- The top platform of a small indoor robot: it carries a swinging arm in front and a controller behind. One per robot, 2,000 a year.
- Datum: midway between the two front standoffs; x to the rear, y right.
- Standoffs, M3, 30 mm high: (0, ±27.5) and (125, ±27.5).
- Arm's base plate, 32 × 48 mm, on top, centred on (16, 0); M3 screws at (4, 0), (4, 19), (28, 0) and (28, −19).
- A servo hangs from that plate through the deck: its case is 12.2 mm along x and 22.8 mm along y, centred on (16, −5.3). Two M2 nuts under the plate, 27.8 mm apart along y, share that centre.
- Controller: M3 screws at (113.5, −20.3), (108.4, 31.7) and (80.4, 31.7). The board spans y ±34.3.
- Four 1.3 mm motor wires and a flat servo lead come up between x 35 and 43, y −20 and 0.
- Load: the arm tips its base with 0.13 N m, in any direction of its swing.

Everything here lies in one plane, so the deck is a flat plate, laser cut from 3 mm acrylic with no tooling.

It measures 143 × 72 mm. That puts 9 mm of sheet beyond the standoffs' centres at each end and covers the controller's 68.6 mm.

The opening for the servo is 13.7 × 33.3 mm, which clears the case and the nuts beyond its ends, so that servo and base plate drop in as one unit. It is also the weakest section: 38.7 mm of width remains, with a section modulus of 38.7 × 3² / 6 = 58 mm³. The arm's 130 N mm gives 2.2 MPa there, low for acrylic even with screw holes near.

Screw holes are 3.4 mm. A slot of 24 × 8 mm, with round ends and lying across the deck, passes the wires behind the base plate.

The model, in build123d:

```python
"""Upper deck."""

from build123d import *

T = 3  # extruded acrylic sheet, within 0.15
M3_HOLE = 3.4
DECK_L, DECK_W = 143, 72
POST_X = 125
POST_Y = 27.5
MID_X = POST_X / 2
DECK_SLOT = (39, -10, 24, 8)  # x, y, length and width of the wires' way
POSTS = [(x, y) for x in (0, POST_X) for y in (-POST_Y, POST_Y)]
CASE_L = 22.8
CASE_W = 12.2
CASE_AX = 6.1
CASE_MID = CASE_L / 2 - CASE_AX
EARS = 32.3
WINDOW = (CASE_L + 0.5, CASE_W + 0.5)
BASE_X = 16
BASE_SCREWS = (12, 19)
BOARD_L = 68.6
BOARD_X = 116
BOARD_HOLES = [(13.97, 2.54), (66.04, 7.62), (66.04, 35.56), (15.24, 50.8)]


def holes(d, *places):
    with Locations(*places):
        Circle(d / 2, mode=Mode.SUBTRACT)


def patch(x0, x1, y0, y1, radius=0, mode=Mode.ADD):
    with Locations(((x0 + x1) / 2, (y0 + y1) / 2)):
        if radius:
            RectangleRounded(abs(x1 - x0), abs(y1 - y0), radius, mode=mode)
        else:
            Rectangle(abs(x1 - x0), abs(y1 - y0), mode=mode)


def on_deck(point):
    """Where a point of the controller lies on the deck."""
    return BOARD_X - point[1], point[0] - BOARD_L / 2


BASE_HOLES = [(BASE_X + side * BASE_SCREWS[0], -side * y) for side in (-1, 1) for y in (0, BASE_SCREWS[1])]

with BuildPart() as deck:
    with BuildSketch():
        patch(MID_X - DECK_L / 2, MID_X + DECK_L / 2, -DECK_W / 2, DECK_W / 2, 1)
        holes(M3_HOLE, *POSTS, *BASE_HOLES, *map(on_deck, BOARD_HOLES[:3]))
        with Locations((BASE_X, -CASE_MID)):
            RectangleRounded(WINDOW[1] + 1, EARS + 1, 1, mode=Mode.SUBTRACT)
        with Locations(DECK_SLOT[:2]):
            SlotOverall(*DECK_SLOT[2:], rotation=90, mode=Mode.SUBTRACT)
    extrude(amount=T)

result = deck.part
```
